Readers of a small pocket watch tell the minutes by this pointer. It is pushed on a Ø0.94 steel pipe at the dial's centre, down to a Ø1.12 shoulder 1.2 above the dial; the pipe ends 1.45 above the dial. The minute marks run from radius 12.7 to 13.5. The hour hand turns below, its top 0.95 above the dial, and the domed glass is still 1.7 above the dial at radius 12.7. The pipe's drive slips at 0.5 N mm, so the pointer's own weight must stay far below that. It must show up dark on white enamel, and come off again for service. Quantity: 5,000 a year.

To read without hiding the marks, the hand is 12.6 long and ends 0.1 short of them. A slim spade, 0.6 wide and centred at 9.1, tells it from a plain bar at a glance.

It is blanked in one stroke from 0.2 mild steel strip and blackened. The bar tapers from 0.4 to 0.26 wide, never narrower than the strip is thick, which the punch needs.

The hole is Ø0.9, so it grips the pipe with 0.04 of interference and can still be levered off. A Ø1.6 boss leaves 0.35 of metal round it.

Seated 1.2 to 1.4 above the dial, it clears the hour hand by 0.25 and the glass by about 0.3 at the tip. It weighs about 9 mg, and 0.00009 N at 5.1 mm is 0.0005 N mm, a thousandth of the slipping torque, so it needs no counterweight.

The model, in CadQuery:

```python
"""Minute hand."""

import cadquery as cq

HAND_T = 0.2
MINUTE_HAND_D = 0.9

length = 12.6
hole = MINUTE_HAND_D
spade = 0.3

result = (
    cq.Workplane("XY")
    .circle(hole / 2 + 0.35)
    .extrude(HAND_T)
    .polyline([(0, 0.2), (0, -0.2), (length, -0.13), (length, 0.13)])
    .close()
    .extrude(HAND_T)
    .moveTo(0.72 * length, 0)
    .ellipse(0.13 * length, spade)
    .extrude(HAND_T)
    .faces(">Z")
    .workplane(origin=(0, 0, 0))
    .hole(hole)
)
```
